The open end of a 10 mm gripper cylinder needs a closure that guides and seals a 5.96 mm stainless rod. Its seat is a bore 11 mm across; from the step at the bottom, whose inner edge is 10.4 mm across, an O-ring of 10.5 × 1 mm in the bore's own groove is centred at 4.3 mm and a retaining ring bears at 5.8 mm. The rod seal is a U-cup of 6 × 9 × 2.3 mm, facing the air. At up to 7 bar the piston's bumper lands on the inner face with 55 N, and the air itself pushes outward with 47 N at other times. Yearly need: 2,000, greased at assembly.

The rod slides in this part, so I choose brass, which runs well against stainless steel and turns quickly from bar. Outside, hole and seal groove are cut in one chucking. That keeps them concentric, and the U-cup is then squeezed evenly.

The outside is 10.96 mm, an easy fit in the 11 mm bore, and the length of 5.8 mm fills the seat up to the retaining ring. The 6 mm hole leaves the rod 0.04 mm of play.

The seal's groove is 9 mm across and 2.6 mm wide, and starts 1 mm from the inner face. The 1 mm wall takes the bumper and keeps the seal in. Beyond the groove a 2.2 mm land guides the rod, and its outside gives the O-ring an unbroken surface. Chamfers at the hole spare the rod seal. The one outside at the inner end leads the cover past the O-ring. A sharp edge at its start would be 10.66 mm across, and the O-ring is 10.5 mm inside, so the edge would meet the rubber 0.08 mm deep all round and could nick it. Cutting the chamfer deeper is no cure: to clear the rubber with its tolerance it would have to start near 10.3 mm, inside the step's 10.4 mm edge, and the face would lose its seat. So the edge between this chamfer and the face is rounded to 0.1 mm and polished, and the greased O-ring rides up on a round; the face stays flat out to 10.5 mm and still bears on the step.

The model, in build123d:

```python
"""Rod cover."""

from build123d import *

MOUTH = 0.2  # chamfer at both mouths of the hole, and outside at the outer end
EDGE_ROUND = 0.1  # between the inner face and its outside chamfer; polished, so that the O-ring rides up on it
COVER_L = 5.8
COVER_D = 10.96
COVER_HOLE = 6
CUP_D = 9
CUP_GROOVE_Z = 1
CUP_GROOVE_W = 2.6


def outline(points, plane=Plane.XY):
    """A face through (u, v) points; a third number rounds that corner."""
    with BuildSketch() as face:
        with BuildLine():
            Polyline([p[:2] for p in points], close=True)
        make_face()
        for u, v, radius in (p for p in points if len(p) > 2):
            fillet(face.vertices().sort_by_distance((u, v, 0))[0], radius)
    return plane * face.sketch.face()


def groove(bore, d, z, width):
    """The four corners of a groove in a bore or on a shaft, in rising z."""
    return [(bore / 2, z - width / 2), (d / 2, z - width / 2), (d / 2, z + width / 2), (bore / 2, z + width / 2)]


r, hole = COVER_D / 2, COVER_HOLE / 2
with BuildPart() as cover:
    revolve(outline([(r - MOUTH, COVER_L), (r, COVER_L - MOUTH), (r, 0.5), (r - 0.15, 0, EDGE_ROUND), (hole + MOUTH, 0), (hole, MOUTH),
                     *groove(COVER_HOLE, CUP_D, CUP_GROOVE_Z + CUP_GROOVE_W / 2, CUP_GROOVE_W), (hole, COVER_L - MOUTH), (hole + MOUTH, COVER_L)], Plane.XZ), Axis.Z)

result = cover.part
```
